Lower half of a toy tank's electronics box. It holds the battery, carries the circuit board and hangs the whole box in the frame.

Datum: the underside of two frame members, and the box's middle; x along the vehicle.
- Members: their inner edges lie at x = ±42. Thread-forming 3 mm screws, 16 mm long, come down through their 8 mm at x = ±46, y = ±16.
- Lid: 82 x 64 mm, meets the tray at the datum. Four 2.2 mm screws from below at x = ±36.6, y = ±26.4. Round each of them a spigot on the lid, 3.8 mm across, reaches 1.2 mm below the datum.
- Board: 66 x 56 mm, underside 4.4 mm above the datum, 2.2 mm screws at x = ±28.5, y = ±24.4.
- Battery: 68 x 37 x 18 mm, 72 g, changed from below. Its lead, 3.3 x 1.6 mm, leaves at the side.
- Battery door: two 2.2 mm screws at x = 0, y = ±24.6.
- The tray may reach 25 mm below the datum.
- Drips from above. 30,000 a year.

The battery goes in from below and the board from above, so the floor has to fold up between them. I mould the tray in ABS with 1.6 mm walls, 82 x 64 mm and 21 mm deep, inside the 25 mm allowed.

The battery's well opens downward, 69.6 x 38.2 mm at its mouth and 18.3 mm deep. With draft it still leaves about 0.5 mm at its inner end. Its 1.5 mm roof keeps the battery apart from the board. A groove 4.6 mm wide and 6 deep leads the battery's lead out through the side wall.

Four ears reach under the frame members, with bosses 9 mm deep for the 8 mm of screw that comes through. The board stands on four posts that rise 4.4 mm above the seam. The lid's screws run up inside 7.4 mm tubes from below, so none of their holes opens upward to the drips. A lip 1 mm high enters the lid for the same reason. All of it opens along one pull, without slides.

The model, in build123d:

```python
"""Box tray. z runs up from the ground, and the datum lies at z = 49."""

import math
from build123d import *

ADD = Mode.ADD
CUT = Mode.SUBTRACT
SIDES = (-1, 1)
DRAFT = 1
DEEP_DRAFT = 0.6
PIN_DRAFT = 0.55
INSIDE_CORNER = 0.8
PILOT = 1.75
CLEAR = 2.4
HEAD_ROOM = 4.6
BOSS = 4.6
SCREW_TUBE = 7
BIG_BOSS = 6.2
NEST, NEST_HEIGHT, SCREW_SEAT = 3.8, 1.2, 3.5  # the screws' heads bear that far from the seam
LIP_THICK, LIP_HEIGHT, SEAM_PLAY = 0.7, 1, 0.1
GRID = 8
BEAM_THICK = 8
BEAM_X = 54
BEAM_Z = 53
BEAM_BOTTOM = BEAM_Z - BEAM_THICK / 2
FRAME_SCREWS_X = (BEAM_X - GRID, BEAM_X + GRID)
BOX_LENGTH = 82
BOX_WIDTH = 64
BOX_BOTTOM = 28
BOX_WALL = 1.6
BOX_EARS = [(x * FRAME_SCREWS_X[0], y * 2 * GRID) for x in SIDES for y in SIDES]
BOX_EAR_PILOT = 2.45
BOX_SCREWS = [(x * 36.6, y * 26.4) for x in SIDES for y in SIDES]
BATTERY = (68, 37, 18)
DOOR_SCREWS = [(0, side * 24.6) for side in SIDES]
BOARD_Z = 53.4
BOARD_SCREWS = [(x * 28.5, y * 24.4) for x in SIDES for y in SIDES]


def anticlockwise(points):
    area = sum(a[0] * b[1] - a[1] * b[0] for a, b in zip(points, [*points[1:], points[0]]))
    return list(points) if area > 0 else list(points[::-1])


def polygon(points, radius=0):
    face = Face(Wire.make_polygon(anticlockwise(points)))
    return face.fillet_2d(radius, face.vertices()) if radius else face


def rectangle(x0, x1, y0, y1, radius=0):
    return polygon([(x0, y0), (x1, y0), (x1, y1), (x0, y1)], radius)


def centred(length, width, radius=0, at=(0, 0)):
    return rectangle(at[0] - length / 2, at[0] + length / 2, at[1] - width / 2, at[1] + width / 2, radius)


def disc(diameter, at=(0, 0)):
    return Face(Wire.make_circle(diameter / 2, Plane((*at, 0))))


def discs(diameter, spots):
    return [disc(diameter, at) for at in spots]


def pad(sketch, start, end, draft=0, mode=ADD, on=Plane.XY):
    """Extrudes from start to end, narrowing toward the end by the draft."""
    faces = sketch if isinstance(sketch, list) else sketch.faces()
    faces = [face if face.normal_at().Z > 0 else -face for face in faces]
    solids = extrude(faces, amount=abs(end - start), taper=draft, mode=Mode.PRIVATE).solids()
    add([on.location * Pos(0, 0, start) * (solid if end > start else solid.mirror(Plane.XY)) for solid in solids], mode=mode)


def hollow(sketch, mouth, floor, draft=DRAFT):
    """Cuts the room of a moulded cup, rounded between its walls and its floor."""
    with BuildPart(mode=Mode.PRIVATE) as room:
        pad(sketch, mouth, floor, draft)
        fillet(room.faces().sort_by(Axis.Z, reverse=floor > mouth)[0].edges(), INSIDE_CORNER)
    add(room.part, mode=CUT)


def round_roots(part, height, radius=INSIDE_CORNER):
    """Rounds the roots of all that stands free on the face whose middle lies at that height."""
    faces = part.faces().filter_by_position(Axis.Z, height - 0.01, height + 0.01)
    fillet([edge for face in faces for root in face.inner_wires() for edge in root.edges()], radius)


def bore(diameter, spots, start, end, draft=0, on=Plane.XY):
    pad(discs(diameter, spots), start, end, draft, CUT, on)


def pilot(diameter, spots, mouth, floor):
    """Holes for tapping screws: that diameter at the mouth, where the screw bites."""
    bore(diameter, spots, mouth, floor, PIN_DRAFT)


def nest_seat(spots, seam, way):
    bore(NEST + 2 * SEAM_PLAY, spots, seam, seam + way * (NEST_HEIGHT + SEAM_PLAY))


def lip(outline, wall, seam, way, gaps=()):
    """Carries the inside of a wall past the seam. outline gives the seam's edge, so far inside the skin."""
    pad(outline(wall - LIP_THICK) - [outline(wall), *gaps], seam, seam + way * LIP_HEIGHT)


WELL_TOP, WELL_WALL, WELL_CORNER = BOX_BOTTOM + BATTERY[2] + 0.3, 1.5, 1.3
LEAD_GROOVE = (19, 4.6, 6)  # x, width and depth of the battery lead's way out of its well


def box_seam(wall=0.0):
    return centred(BOX_LENGTH - 2 * wall, BOX_WIDTH - 2 * wall, 5 - wall)


well = (BATTERY[0] + 1.6, BATTERY[1] + 1.2)
floor, (x, wide, deep) = BOX_BOTTOM + BOX_WALL, LEAD_GROOVE
with BuildPart() as tray:
    pad(box_seam(), BEAM_BOTTOM, BOX_BOTTOM, 1.5)
    pad([centred(6, 4, at=(math.copysign(BOX_LENGTH / 2 + 1.6, x), y)) for x, y in BOX_EARS], BEAM_BOTTOM, BEAM_BOTTOM - 8, DRAFT)
    pad(discs(BIG_BOSS + 0.4, BOX_EARS), BEAM_BOTTOM, BEAM_BOTTOM - 9, DRAFT)
    with BuildPart(mode=Mode.PRIVATE) as room:
        pad(box_seam(BOX_WALL), BEAM_BOTTOM, floor, 1.5)
        pad(centred(well[0] + 2 * WELL_WALL, well[1] + 2 * WELL_WALL, WELL_CORNER + WELL_WALL), floor, WELL_TOP + WELL_WALL, DRAFT, CUT)  # battery well
        fillet(room.faces().filter_by(Plane.XY).sort_by(Axis.Z)[1].edges(), INSIDE_CORNER + WELL_WALL)
        fillet(room.faces().sort_by(Axis.Z)[0].edges(), INSIDE_CORNER)
    add(room.part, mode=CUT)
    pad(rectangle(x - wide / 2 - 1.5, x + wide / 2 + 1.5, 1 - BOX_WIDTH / 2, 0), floor, floor + deep, DRAFT)
    pad(discs(SCREW_TUBE + 0.4, BOX_SCREWS), floor, BEAM_BOTTOM, DEEP_DRAFT)
    pad(discs(BOSS + 0.6, BOARD_SCREWS), floor, BOARD_Z, DEEP_DRAFT)
    pad(discs(BOSS + 0.4, DOOR_SCREWS), floor, BOX_BOTTOM + 7, DRAFT)
    round_roots(tray, floor, INSIDE_CORNER / 2)
    hollow(centred(*well, WELL_CORNER), BOX_BOTTOM, WELL_TOP)
    hollow(rectangle(x - wide / 2, x + wide / 2, -BOX_WIDTH, 0), BOX_BOTTOM, BOX_BOTTOM + deep)
    pilot(BOX_EAR_PILOT, BOX_EARS, BEAM_BOTTOM, BEAM_BOTTOM - 9)
    bore(CLEAR, BOX_SCREWS, BEAM_BOTTOM, BOX_BOTTOM)
    bore(HEAD_ROOM + 0.3, BOX_SCREWS, BOX_BOTTOM, BEAM_BOTTOM - SCREW_SEAT, DEEP_DRAFT)
    nest_seat(BOX_SCREWS, BEAM_BOTTOM, -1)
    lip(box_seam, BOX_WALL, BEAM_BOTTOM, 1)
    pilot(PILOT, BOARD_SCREWS, BOARD_Z, BOARD_Z - 16)
    pilot(PILOT, DOOR_SCREWS, BOX_BOTTOM, BOX_BOTTOM + 7)

result = tray.part
```
